Needed: a small roller for a walking toy's foot that carries a rubber tyre and also has the teeth that a pawl locks.

Datum: the roller's inner face, 0.15 mm from the foot's frame.
- Axle: a knurled steel end, 2 mm across, reaching 5.4 mm into the roller. It must turn with the roller.
- Tyre: rubber ring, 7.6 mm bore, 11 mm outside, 3 mm wide. It must not creep off.
- Pawl: 1 mm thick, from 0 to 1 mm; its pivot lies 15 mm behind the axle and 2 mm above it. It locks with a push of about 3 N toward its pivot, 3.2 mm from the axis.
- The foot may roll back by 2 mm at most before it locks.
- Quiet clicking, no oil on the tyre.
- Both feet use the same piece; 40,000 a year.

Rolling back by 2 mm at most on an 11 mm tyre means at least 17.3 teeth; 18 give 11π / 18 = 1.9 mm. Teeth that fine, a tyre seat and a bore in one piece call for moulding. Acetal clicks quietly and needs no oil.

The teeth are 6.4 mm across the roots and 7.8 mm at the tips, with radial locking faces and sloping backs. They are open for 1.6 mm, so the 1 mm pawl has room.

The tyre sits on an 8 mm drum, stretched by 0.4 mm, between two rims. The inner rim is 9.0 mm and the outer 9.4 mm, so the tyre goes on over the inner one. Both stay well below the tread.

The bore is 1.95 mm and blind at 5.4 mm, so the axle is pressed home to its floor. A ring-shaped recess in the outer face thins the plastic there.

CAD program (CadQuery, mm):

```python
"""Ratchet wheel."""

import math
import cadquery as cq


def sin(angle):
    return math.sin(math.radians(angle))


def cos(angle):
    return math.cos(math.radians(angle))


def polar(radius, angle):
    return radius * cos(angle), radius * sin(angle)


SLOT_PLAY = 0.1  # from the tips of the teeth out to the drum's radius
WIRE_D = 2
LEAD_IN = 0.3
GRIP = 0.05  # interference under a knurl, whose ridges stand 0.1 higher; knurls are drawn plain
FOOT_DRAFT = 2
TYRE_W = 3
DRUM_D = 8
HUB_D, HUB_L, RIM_D, RIM_T, INNER_RIM_D, INNER_RIM_T = 4.4, 2.4, 9.4, 1, 9, 0.8
CLICK_TEETH, CLICK_ROOT_D, CLICK_ANGLE = 18, 6.4, 70


def lead_in(part, size):
    """Chamfers the lower mouth of a bore."""
    return part.faces("<Z").edges("%CIRCLE").chamfer(size)


def wheel(hub):
    """The tyre lies between two rims, with the hub's outline inside. The axle is pressed to the floor of the bore."""
    part = (
        cq.Workplane("XY")
        .polyline(hub).close().extrude(HUB_L - INNER_RIM_T)
        .faces(">Z").workplane().circle(INNER_RIM_D / 2).extrude(INNER_RIM_T)
        .faces(">Z").workplane().circle(DRUM_D / 2).extrude(TYRE_W)
        .faces(">Z").workplane().circle(RIM_D / 2).extrude(RIM_T)
        .edges("%CIRCLE").filter(lambda e: abs(e.radius() - DRUM_D / 2) < 1e-3).fillet(LEAD_IN)
    )

    top = HUB_L + TYRE_W + RIM_T
    floor = top - TYRE_W / 2
    draft = TYRE_W / 2 * math.tan(math.radians(FOOT_DRAFT))
    groove = (
        cq.Workplane("XZ")
        .polyline([
            (HUB_D / 2, top),
            (HUB_D / 2 + draft, floor),
            (DRUM_D / 2 - RIM_T - draft, floor),
            (DRUM_D / 2 - RIM_T, top),
        ])
        .close()
        .revolve(360, (0, 0), (0, 1))
    )
    part = (
        part.cut(groove)
        .edges("%CIRCLE").filter(lambda e: abs(e.Center().z - floor) < 1e-4).fillet(LEAD_IN)
    )

    bore = cq.Workplane("XY").circle((WIRE_D - GRIP) / 2).extrude(HUB_L + TYRE_W)
    return lead_in(part.cut(bore), LEAD_IN)


def make_ratchet_wheel():
    pitch = 360 / CLICK_TEETH
    tooth = ((CLICK_ROOT_D / 2, 0), (DRUM_D / 2 - SLOT_PLAY, 0), (DRUM_D / 2 - SLOT_PLAY, pitch / 8))
    return wheel([polar(r, CLICK_ANGLE + k * pitch + a) for k in range(CLICK_TEETH) for r, a in tooth])


result = make_ratchet_wheel()
```
